A 2.5 kg touch-screen head stands on this piece above a robot's body, and guests push the head with up to 50 N, as high as 300 mm above the lower mounting face. With the middle of that level face as datum, the upper mounting face has its middle 44 mm forward and 151 mm up, and is tipped 63 degrees forward from level. At both ends a separate threaded plug takes two M6 screws 42 mm apart across the robot and leaves a 28 x 16 mm opening, through which three leads run up inside, out of sight; 2,000 a year are needed.

The leads must run inside, so the neck is a tube, and one bend of 63 degrees joins the two faces. I use S235 oval tube, 60 x 26 mm with a 1.5 mm wall. Inside it is 57 mm wide, which leaves 7.5 mm from each M6 screw's centre to the wall.

The flat side faces forward, so the tube bends the easy way. The bend's radius is 42 mm on the middle line, 1.6 times the 26 mm depth, and it is made over a mandrel to keep the thin wall from collapsing. About 102 mm stays straight below the bend and 24 mm above it.

The push gives 50 N × 0.30 m = 15 N m at the foot. The section's modulus is about 1,900 mm³ in that direction, so the stress is about 8 MPa. Strength doesn't set the size; the screws and the leads do. The tube is powder coated after its plugs are welded in.

The model, in build123d:

```python
"""Neck, where it stands in the robot: y points forward and z up from the ground. The middle of its lower mounting face lies at (0, -116, 881.8)."""

from build123d import *

wall, plate_t = 3, 4
cap_slope = 10
head_tilt = 27
CAP = Pos(0, 85, 870) * Rot(-cap_slope, 0, 0)  # z = 0 is the cap's top
HEAD = Pos(0, -60, 1062) * Rot(90 + head_tilt, 0, 0)  # z = 0 is the head's back, z points rearward
ceiling_z = -50
tube = 25
beam_top = ceiling_z + wall + tube
tongue_root = -170
neck, neck_wall, neck_r, neck_y, neck_bend_r = (60, 26), 1.5, 12, -116, 42
head_neck_y = -21
head_plate_z = 24
FORWARD = Rot(-90, 0, 0)


def at(frame, x, y, z):
    """Where a point of that frame lies."""
    return (frame * Pos(x, y, z)).position


def meet(frame, y, plane):
    """Where the line that runs up at y in that frame meets a plane."""
    return plane.intersect(Axis(at(frame, 0, y, 0), Plane(frame).z_dir))


neck_plate_mid = beam_top + plate_t / 2
neck_foot = at(CAP, 0, tongue_root, neck_plate_mid).Z + plate_t / 2
neck_knee = meet(Pos(0, neck_y, 0), 0, Plane(HEAD * Pos(0, head_neck_y, 0) * FORWARD))
neck_end = at(HEAD, 0, head_neck_y, head_plate_z)

with BuildPart() as part:
    with BuildLine() as path:
        FilletPolyline((0, neck_y, neck_foot), neck_knee, neck_end, radius=neck_bend_r)
    with BuildSketch(Plane.XY.offset(neck_foot)):
        with Locations((0, neck_y)):
            RectangleRounded(*neck, neck_r)
            RectangleRounded(neck[0] - 2 * neck_wall, neck[1] - 2 * neck_wall, neck_r - neck_wall, mode=Mode.SUBTRACT)
    sweep(path=path.line)

result = part.part
```
